A robot of 0.5 kg must balance on this foot alone. z is up from the floor, y backward from the ankle's pitch axis, x outward from its roll axis; mm.

- Roll servo, lying in the foot: axis along y at z = 9.3. Case 23 x 12, from x = -5.3 to 17.7, bottom at y = -3.6. Ears rest at y = 11.4, with 2 mm screws at x = -7.7 and 20.1. Lead leaves the bottom at x = 14.9.
- Ankle block, rolling 30 degrees each way: front cheek at y = -8.6 to -12, tip radius 6, with a ring bored 7.25 that reaches back to y = -5.4 and needs a pivot. Rear cheek at y = 24 to 27.5, tip radius 6.2. Above the foot the block carries the pitch servo: underside of its case at z = 25.3, from y = -5.3 to 17.7 and out to x = 13.2, the last 0.8 mm bevelled at 30 degrees.
- The other foot begins beyond x = -23.4.
- Servo torque on each ankle axis: 0.2 N m at peak.
- Load: 28 N, standing on both feet. Smooth tables; 5,000 a year.

The sole's edges decide how hard the ankle can push before the foot tips. With the toe 36 mm ahead of the pitch axis, that is 4.9 × 0.036 = 0.18 N m, just inside the servo's peak. The heel lies 32.5 mm back. The inner edge stops at 15.5 mm, which leaves 7.9 mm to the robot's middle.

Sole and servo holder are one ABS moulding. The servo's pocket starts 2.9 mm above the floor, over a sole 2.6 mm thick. A hollow 7 mm peg on the holder's front carries the ankle's ring, and square ribs on the sole back the ear screws.

Toward the heel the sole thins to 1.2 mm, so the rear cheek clears it by about 1.3 mm. Its rim is bevelled down to 1.1 mm.

With the block rolled 30 degrees outward, the lower edge of the pitch servo's case comes down to z = 16.96. A holder and flange with a full corner, 16.9 high, would clear it by 0.06 mm, which moulding tolerance alone can use up. So their outer top corner is cut off at 30 degrees, from x = 18 outward and down to z = 14.5 at the flange's end. The cut lies parallel to the rolled case and 0.4 mm from it. It leaves 1 mm of wall at the pocket's corner, and 0.6 mm at the lead-in.

The part in build123d (millimetres):

```python
"""Left foot."""

import math
from functools import cache
from build123d import *

DRAFT = 0.7
SLOPE = math.tan(math.radians(DRAFT))
LEAD_IN = 0.3
SERVO_MID = 6.2
EAR_Z = 3.7
EAR_SPAN = 32
EAR_PITCH = 27.8
EAR_HOLES = (SERVO_MID - EAR_PITCH / 2, SERVO_MID + EAR_PITCH / 2)
LEAD_X = 14.9
PILOT_D = 1.36
EAR_PILOT_D = 1.6
PILOT_DEPTH = 5.1
FLOOR_Z, FLOOR_T = -12.8, 1.4
HOLDER_DEPTH = EAR_Z - FLOOR_Z
HOLDER_L, HOLDER_W = 26.6, 15.2
POCKET_L, POCKET_W, POCKET_DEPTH = 23.8, 12.8, 15.3  # 23.4 x 12.4 at its floor, which lies 0.3 under the case
SLOT_L, SLOT_W = 3.2, 9
FLANGE_T, BOSS_D = 1.8, 4.2
PEG_D = 7
PEG_L = 3
FORK = 16.3
ANKLE_Z = 9.3
BLOCK_REAR = 24
ROLL_Y = BLOCK_REAR - FORK
SOLE_IN, SOLE_OUT, HEEL_OUT, SOLE_TOE, SOLE_HEEL, SOLE_R = 15.5, 29, 24, 36, 32.5, 5
SOLE_T, HEEL_T, SOLE_EDGE, SOLE_BEVEL = 2.6, 1.2, 1.1, 2.8
TORSO_REAR = ROLL_Y + EAR_Z
ROLL_MAX, CASE_UNDER, CASE_GAP = math.radians(30), 16, 0.4  # the pitch servo's case lies 16 above the roll axis


def across_y(y):
    """The plane at y whose sketch coordinates are x and z; it faces forward."""
    return Plane.XZ.offset(-y)


def outline(points, plane=Plane.XY):
    """A polygon; a third number rounds that corner."""
    with BuildSketch(plane) as sketch:
        turning = sum(a[0] * b[1] - a[1] * b[0] for a, b in zip(points, [*points[1:], points[0]]))
        Polygon(*[p[:2] for p in points][::1 if turning > 0 else -1], align=None)
        for x, y, radius in (p for p in points if len(p) > 2):
            fillet(sketch.vertices().sort_by_distance((x, y, 0))[0], radius)
    return sketch.sketch


def patch(x0, x1, y0, y1, plane=Plane.XY, radius=0):
    corners = [(x0, y0), (x1, y0), (x1, y1), (x0, y1)]
    return outline([(*c, radius) for c in corners] if radius else corners, plane)


def discs(places, d, plane=Plane.XY):
    with BuildSketch(plane) as sketch:
        with Locations(*places):
            Circle(d / 2)
    return sketch.sketch


def turned(profile, plane=Plane.XY, mode=Mode.ADD):
    """Revolves (radius, height) points about the plane's z."""
    section = Plane(plane.origin, plane.x_dir, -plane.y_dir)
    revolve(outline(profile, section), Axis(plane.origin, plane.z_dir), mode=mode)


def pilots(places, plane, d=PILOT_D):
    """Screw pilots under the plane; they come out at the front of the ribs."""
    extrude(discs(places, d + PILOT_DEPTH * SLOPE, plane), -PILOT_DEPTH, taper=DRAFT, mode=Mode.SUBTRACT)


@cache
def pocket_room(depth):
    """The room for a servo's case, with its lead-in."""
    x0, x1, y, rim = SERVO_MID - POCKET_L / 2, SERVO_MID + POCKET_L / 2, POCKET_W / 2, Plane.XY.offset(EAR_Z)
    with BuildPart() as room:
        extrude(patch(x0, x1, -y, y, rim), -depth, taper=DRAFT)
        extrude(patch(x0 - LEAD_IN, x1 + LEAD_IN, -y - LEAD_IN, y + LEAD_IN, rim), -2 * LEAD_IN, taper=45)
    return room.part


def servo_pocket(plane, depth):
    add(plane * pocket_room(depth), mode=Mode.SUBTRACT)
    pilots([(x, 0) for x in EAR_HOLES], plane.offset(EAR_Z), EAR_PILOT_D)


def servo_seat(plane=Plane.XY):
    """Pocket, ear pilots, lead slot and the hollow idler peg."""
    servo_pocket(plane, POCKET_DEPTH)
    floor, r = plane.offset(FLOOR_Z), PEG_D / 2
    extrude(patch(LEAD_X - SLOT_L / 2, LEAD_X + SLOT_L / 2, -SLOT_W / 2, SLOT_W / 2, floor), FLOOR_T + 0.1, mode=Mode.SUBTRACT)
    turned([(0, 0), (r, 0), (r, LEAD_IN - PEG_L), (r - LEAD_IN, -PEG_L), (0, -PEG_L)], floor)
    turned([(0, FLOOR_T), (r - 1.3, FLOOR_T), (r - 1.4, FLOOR_T - PEG_L), (0, FLOOR_T - PEG_L)], floor, Mode.SUBTRACT)


def flanged_holder(plane=Plane.XY):
    """A servo box with a flange under the ears."""
    rim, y = plane.offset(EAR_Z), HOLDER_W / 2
    extrude(patch(SERVO_MID - HOLDER_L / 2, SERVO_MID + HOLDER_L / 2, -y, y, rim, 0.8), -HOLDER_DEPTH, taper=DRAFT)
    extrude(patch(SERVO_MID - EAR_SPAN / 2, SERVO_MID + EAR_SPAN / 2, -y, y, rim, 0.8), -FLANGE_T, taper=DRAFT)


def foot_seat(s):
    return Plane((0, ROLL_Y, ANKLE_Z), (s, 0, 0), (0, 1, 0))


@cache
def make_left_foot():
    """A sole that thins toward its edges and its heel, with the ankle roll servo's holder on it."""
    toe_t, rim = SOLE_T - (SOLE_TOE + TORSO_REAR) * SLOPE, across_y(TORSO_REAR)
    with BuildPart() as foot:
        extrude(outline([(*p, SOLE_R) for p in ((-SOLE_IN, -SOLE_TOE), (SOLE_OUT, -SOLE_TOE), (HEEL_OUT, SOLE_HEEL), (-SOLE_IN, SOLE_HEEL))]), SOLE_EDGE, taper=3)
        extrude(foot.faces().sort_by(Axis.Z)[-1], SOLE_T - SOLE_EDGE, taper=math.degrees(math.atan2(SOLE_BEVEL, SOLE_T - SOLE_EDGE)))
        side = [(-SOLE_TOE, 0), (SOLE_HEEL, 0), (SOLE_HEEL, HEEL_T), (TORSO_REAR, SOLE_T), (-SOLE_TOE, toe_t)]
        extrude(outline(side, Plane.YZ), SOLE_TOE, both=True, mode=Mode.INTERSECT)
        flanged_holder(foot_seat(1))
        out, up, reach = math.sin(ROLL_MAX), math.cos(ROLL_MAX), CASE_UNDER - CASE_GAP
        corner = Plane((reach * out, TORSO_REAR, ANKLE_Z + reach * up), z_dir=(out, -SLOPE, up))
        split(bisect_by=corner, keep=Keep.BOTTOM)  # keeps the holder clear of the pitch servo when the block rolls outward
        ribs = patch(SERVO_MID - EAR_SPAN / 2, SERVO_MID + EAR_SPAN / 2, SOLE_EDGE, ANKLE_Z + BOSS_D / 2, rim, 0.8)
        extrude(ribs, PILOT_DEPTH, taper=DRAFT)  # they take the ears' screws
        servo_seat(foot_seat(1))
    return foot.part


result = make_left_foot()
```
